Two idler gears in a robot's wrist each run on a fixed stub. We need 800 stubs a year.

Measure from the face of the aluminium boss that the stub stands on. The boss is about 42 mm across, with a 24 mm bore, 4 mm deep, and an M8 thread below it on the same centre. The gear runs on a 6204 bearing (20 × 47 × 14 mm) that sits from 22 to 36 mm. The gear's underside is at 20 mm and has a 41 mm opening there. A cover lies 45.8 mm above the boss.

The teeth push the gear sideways with 2.2 kN at most, in the middle of the bearing. The stub must hold the bearing's inner ring both ways, and set the gear's centre closely enough for the mesh. It works in gear oil.

The stub is a cantilever with its load 29 mm above the boss. I turn it from C45 and grind only the journal.

A 23.96 mm spigot, 3.6 mm long, centres it in the bore. Above it stands a 38 mm foot. The load tips the stub with 2.2 kN × 29 mm = 64 N·m. Between the chamfers of foot and bore, the foot bears on a ring from 12.8 to 18.2 mm in radius. With one M8 screw at 15 kN, its edge starts to lift at 15 kN × (18.2² + 12.8²) / (4 × 18.2) mm = 102 N·m, 1.6 times the load's moment, so the joint stays shut.

The foot ends at 17 mm, 3 mm below the gear. A 27 mm neck passes through the gear's opening and forms the bearing's shoulder at 22 mm. The journal is 20.012 mm, a light press. A circlip in a 19 mm groove holds the ring from above.

The screw's head sinks into the journal's end, so the stub stands only 40 mm above the boss. That leaves 2.5 mm of wall round the head, and 2 mm at the groove, beyond the middle of the bearing, where little bending is left.

The model, in build123d:

```python
"""Idler stub. z runs outward from the wrist's middle plane; the boss's face lies at z = 139."""

import math
from dataclasses import dataclass, replace
from build123d import *

LEAD = 0.8  # lead-in chamfer of seats
PLAY = 0.04
LIGHT_GRIP = 0.012
PITCH = {3: 0.5, 4: 0.7, 5: 0.8, 6: 1, 8: 1.25, 10: 1.5, 12: 1.75, 16: 2, 20: 2.5, 24: 3}
TAP_DRILL = {3: 2.5, 4: 3.3, 5: 4.2, 6: 5, 8: 6.8, 10: 8.5, 12: 10.2, 16: 14, 20: 17.5, 24: 21}
CLEARANCE = {3: 3.4, 4: 4.5, 5: 5.5, 6: 6.6, 8: 9, 10: 11, 12: 13.5, 16: 17.5, 20: 22, 24: 25}
COUNTERBORE = {3: 6.5, 4: 8, 5: 10, 6: 12, 8: 15, 10: 18, 12: 20, 16: 26, 20: 33, 24: 48}
X, Y, Z = Vector(1, 0, 0), Vector(0, 1, 0), Vector(0, 0, 1)
ACROSS = {"x": lambda u, v, w: Vector(w, u, v), "y": lambda u, v, w: Vector(u, w, v), "z": lambda u, v, w: Vector(u, v, w)}


def facing(at, out):
    """The plane through a point whose normal is out."""
    return Plane(Vector(at), x_dir=Y if abs(out.X) > 0.99 else X - out * out.X, z_dir=out)


def polar(r, angle, centre=(0, 0)):
    return centre[0] + r * math.cos(math.radians(angle)), centre[1] + r * math.sin(math.radians(angle))


def points(axis, w, spots):
    return [ACROSS[axis](u, v, w) for u, v in spots]


def grid(us, vs):
    return [(u, v) for u in us for v in vs]


def wire_of(arcs, axis, w, curve=Edge.make_three_point_arc, closed=True):
    """Arcs (start, middle, end) joined by straight lines; a corner is an arc of one point."""
    edges = []
    for arc, after in zip(arcs, [*arcs[1:], arcs[0] if closed else arcs[-1][2:]]):
        start, middle, end, following = points(axis, w, [*arc[:3], after[0]])
        if (end - start).length > 1e-6:
            edges.append(curve(start, middle, end))
        if (following - end).length > 1e-6:
            edges.append(Edge.make_line(end, following))
    return Wire(edges)


def corner_arcs(corners):
    """A polygon of corners (u, v) or (u, v, radius), as arcs (start, middle, end, r); r is negative where it turns right."""
    arcs = []
    for k, corner in enumerate(corners):
        here, r = Vector(*corner[:2]), corner[2] if len(corner) > 2 else 0
        back, on = ((Vector(*corners[j][:2]) - here).normalized() for j in (k - 1, (k + 1) % len(corners)))
        half = math.radians(back.get_angle(on)) / 2
        spots = (here + back * (r / math.tan(half)), here + (back + on).normalized() * (r / math.sin(half) - r), here + on * (r / math.tan(half))) if r else (here,) * 3
        arcs.append((*((p.X, p.Y) for p in spots), math.copysign(r, on.cross(back).Z)))
    return arcs


def turned(axis, profile, centre=(0, 0)):
    """A profile of corners (r, w) or (r, w, radius), revolved about an axis through centre."""
    body = Solid.revolve(Face(wire_of(corner_arcs(profile), "y", 0)), 360, Axis.Z)
    return body.transform_shape(facing(ACROSS[axis](*centre, 0), ACROSS[axis](0, 0, 1)).reverse_transform)


def tube(outside, inside, low, high):
    return turned("z", [(inside / 2, low), (outside / 2, low), (outside / 2, high), (inside / 2, high)])


@dataclass(frozen=True)
class Holes:
    """Holes from their mouths, depth deep against out: "drill", "tap" (drilled two pitches deeper) or "ream". sunk: a counterbore (d, height) over the mouth.
    Bare holes lie open to the hand, so their mouths are broken."""
    name: str
    at: list
    out: Vector
    d: float
    depth: float
    kind: str = "drill"
    sunk: tuple = None
    fine: float = None
    bare: bool = False

    def mouths(self, edges):
        """The edges in which the holes, or their counterbores, meet the skin."""
        d, floor = (self.sunk[0], 0) if self.sunk else (self.d, -self.depth)
        on_wall = lambda offset: abs(offset.cross(self.out).length - d / 2) < 0.01 and offset.dot(self.out) > floor + 0.01
        return [edge for edge in edges if edge.geom_type != GeomType.LINE and any(all(on_wall(edge @ t - p) for t in (0.3, 0.6)) for p in self.at)]

    @property
    def pitch(self):
        return self.fine or PITCH[self.d]

    @property
    def drill(self):
        """The drill's diameter, and the depth of its shoulder."""
        if self.kind == "tap":
            return round((self.d - self.fine) * 20) / 20 if self.fine else TAP_DRILL[self.d], self.depth + 2 * self.pitch
        return (self.d - 0.2 * (self.kind == "ream"), self.depth)

    def solids(self):
        d, depth = self.drill
        bottom = [(0, -depth), (d / 2, -depth), (d / 2, -self.depth)] if self.kind == "tap" else [(0, -self.depth)]
        mouth = [(self.d / 2, 0), (self.sunk[0] / 2, 0), (self.sunk[0] / 2, self.sunk[1]), (0, self.sunk[1])] if self.sunk else [(self.d / 2, 2), (0, 2)]
        tool = turned("z", [*bottom, (self.d / 2, -self.depth), *mouth])
        return [tool.moved(facing(p, self.out).location) for p in self.at]


@dataclass(frozen=True)
class Bolts:
    """A set of screws: at lists the points under their heads, grip is the thickness that they clamp, sunk the depth of their counterbores."""
    name: str
    size: int
    length: float
    at: list
    out: Vector
    grip: float
    sunk: float = 0
    standard: str = "ISO4762"

    def moved(self, place):
        return replace(self, at=[(place * Pos(p)).position for p in self.at], out=(place * Pos(self.out)).position - place.position)

    def seen_from(self, place):
        return self.moved(place.inverse())

    def clearance(self, start=0.0, depth=None, bare=False):
        sunk = (COUNTERBORE[self.size], self.sunk) if self.sunk and not start else None
        return Holes(self.name.split(",")[0] + " holes", [p - self.out * start for p in self.at], self.out, CLEARANCE[self.size], (depth or self.grip - start) + 1, sunk=sunk, bare=bare)

    def tapped(self, depth=None):
        depth = depth or math.ceil(self.length - self.grip + 1.5 * PITCH[self.size] + 0.5)
        return Holes(self.name.split(",")[0] + " threads", [p - self.out * self.grip for p in self.at], self.out, self.size, depth, "tap")


def cutters(features):
    return [solid for feature in features for solid in feature.solids()]


@dataclass(frozen=True)
class Gear:
    """A spur gear. Its teeth are thinned by half the backlash of its mesh."""
    module: float
    teeth: int
    shift: float = 0
    angle: float = 20
    backlash: float = 0.16


IDLER_5 = Gear(2.5, 48)
WHEEL_5 = Gear(2.5, 56)


def centres(a, b):
    return a.module * (a.teeth + b.teeth) / 2


IDLER_X = (centres(WHEEL_5, IDLER_5), centres(WHEEL_5, IDLER_5) + centres(IDLER_5, IDLER_5))
FORK_FLOOR = 122
STUB_D, STUB_FOOT, STUB_FACE = 24, 38, FORK_FLOOR + 17
STUB_BOLTS = Bolts("Idler screw", 8, 55, points("y", -STUB_FACE - 29, grid(IDLER_X, [0])), -Y, 33)
SMALLEST_BORED = 20  # narrower holes are only drilled


@dataclass(frozen=True)
class Turned:
    """A round piece along z from start: steps (diameter, up to z) outside and in its bore. Threads are (diameter, pitch, male, from, to)."""
    start: float
    outside: list
    bore: list = ()
    threads: list = ()
    gear: Gear = None  # on the largest step
    cuts: list = ()  # holes and key seats
    keyway: tuple = None  # the key that its bore takes
    circlip: tuple = None  # a groove near its upper end: (diameter, from, to, inside)

    @property
    def end(self):
        return self.outside[-1][1]

    def steps(self, inside=False):
        """(diameter, from, to) of each step."""
        steps = (self.bore or [(0, self.end)]) if inside else self.outside
        return [(d, z0, z1) for (d, z1), z0 in zip(steps, [self.start, *(z for _, z in steps)])]

    def contour(self, inside=False):
        """Corners (r, z) along rising z; corners that stand out by 2 or more are chamfered."""
        steps, way, corners = self.steps(inside), -1 if inside else 1, []
        for k, (d, z0, z1) in enumerate(steps):
            plain = d < SMALLEST_BORED if inside else self.gear and d == tip(self.gear)
            low, high = (not plain and (j not in range(len(steps)) or way * (d - steps[j][0]) >= 4) for j in (k - 1, k + 1))
            ramp = k and 0 < d - steps[k - 1][0] < 0.1  # from a sliding to a tight seat
            corners += [(d / 2 - way * LEAD, z0), (d / 2, z0 + LEAD)] if low else [(d / 2, z0 + 2 * ramp)]
            corners += [(d / 2, z1 - LEAD), (d / 2 - way * LEAD, z1)] if high else [(d / 2, z1)]
        return corners


def tip(gear):
    return round(gear.module * (gear.teeth + 2 + 2 * gear.shift), 2)


def keyway_top(key, d):
    return d / 2 + key[1] - key[3] + 0.3


def toothed(gear):
    """The outline of a gear with a tooth on +x: involute flanks, rounded into the root. A close mesh has two arcs to a flank."""
    module, teeth, angle = gear.module, gear.teeth, math.radians(gear.angle)
    pitch_r, tip_r = module * teeth / 2, tip(gear) / 2
    base_r, root_r = pitch_r * math.cos(angle), tip_r - 2.25 * module
    thick = module * (math.pi / 2 + 2 * gear.shift * math.tan(angle)) - gear.backlash / 2
    involute = lambda r: math.tan(a := math.acos(min(base_r / r, 1))) - a
    half = lambda r: math.degrees(thick / 2 / pitch_r + involute(pitch_r) - involute(r))
    fillet = (0.26 + 3.6 / teeth) * module * (1 - max(gear.shift, 0))
    low, step = max(root_r + fillet, base_r), 360 / teeth
    flank = [(r := low + (tip_r - low) * share, half(r)) for share in ((0, 0.16, 0.38, 0.68, 1) if gear.backlash < 0.1 else (0, 0.5, 1))]
    root = (root_r, min(half(low) + math.degrees(fillet / root_r), step / 2 - 0.02))
    rounding = (root_r + fillet / 3, half(low) + math.degrees(0.3 * fillet / root_r))
    arcs = []
    for k in range(teeth):
        rising, falling = ([polar(r, k * step + side * a) for r, a in (root, rounding, *flank)] for side in (-1, 1))
        tooth = [*rising, polar(tip_r, k * step), *falling[::-1]]
        arcs += [tooth[j:j + 3] for j in range(0, len(tooth) - 1, 2)]
    return Face(wire_of(arcs, "z", 0))


TRAIN, IDLER_BEARING = (160, 176), (20, 47, 14)  # 6204
IDLER_BEARING_Z = TRAIN[0] + 1
CIRCLIP_Z = IDLER_BEARING_Z + IDLER_BEARING[2]
IDLER_STUB = Turned(STUB_FACE - 3.6, [(STUB_D - PLAY, STUB_FACE), (STUB_FOOT, TRAIN[0] - 4), (27, IDLER_BEARING_Z), (IDLER_BEARING[0] + LIGHT_GRIP, CIRCLIP_Z + 4)],
                    [(CLEARANCE[8], -STUB_BOLTS.at[0].Y), (COUNTERBORE[8], CIRCLIP_Z + 4)], circlip=(19, CIRCLIP_Z, CIRCLIP_Z + 1.3, False))


def way(place, direction):
    return (place * Pos(direction)).position - place.position


sizes = IDLER_STUB

rim = sizes.gear and tip(sizes.gear) / 2
with BuildPart() as piece:
    add(turned("z", [*((r - 2.4 * sizes.gear.module if r == rim else r, z) for r, z in sizes.contour()), *sizes.contour(inside=True)[::-1]]))
    if sizes.keyway:
        with Locations((0, 0, sizes.start)):
            Box(keyway_top(sizes.keyway, sizes.bore[0][0]), sizes.keyway[0], sizes.end - sizes.start, align=(Align.MIN, Align.CENTER, Align.MIN), mode=Mode.SUBTRACT)
    if sizes.circlip:
        d, low, high, inside = sizes.circlip
        add(tube(d, 0, low, high) if inside else tube(d + 4, d, low, high), mode=Mode.SUBTRACT)
    if sizes.cuts:
        add(cutters(sizes.cuts), mode=Mode.SUBTRACT)
    if sizes.gear:
        _, low, high = max(sizes.steps())
        teeth = Face(toothed(sizes.gear).outer_wire(), [Wire.make_circle(rim - 2.4 * sizes.gear.module)])
        add(Solid.extrude(teeth, Z * (high - low)).moved(Pos(0, 0, low)))

result = piece.part
```
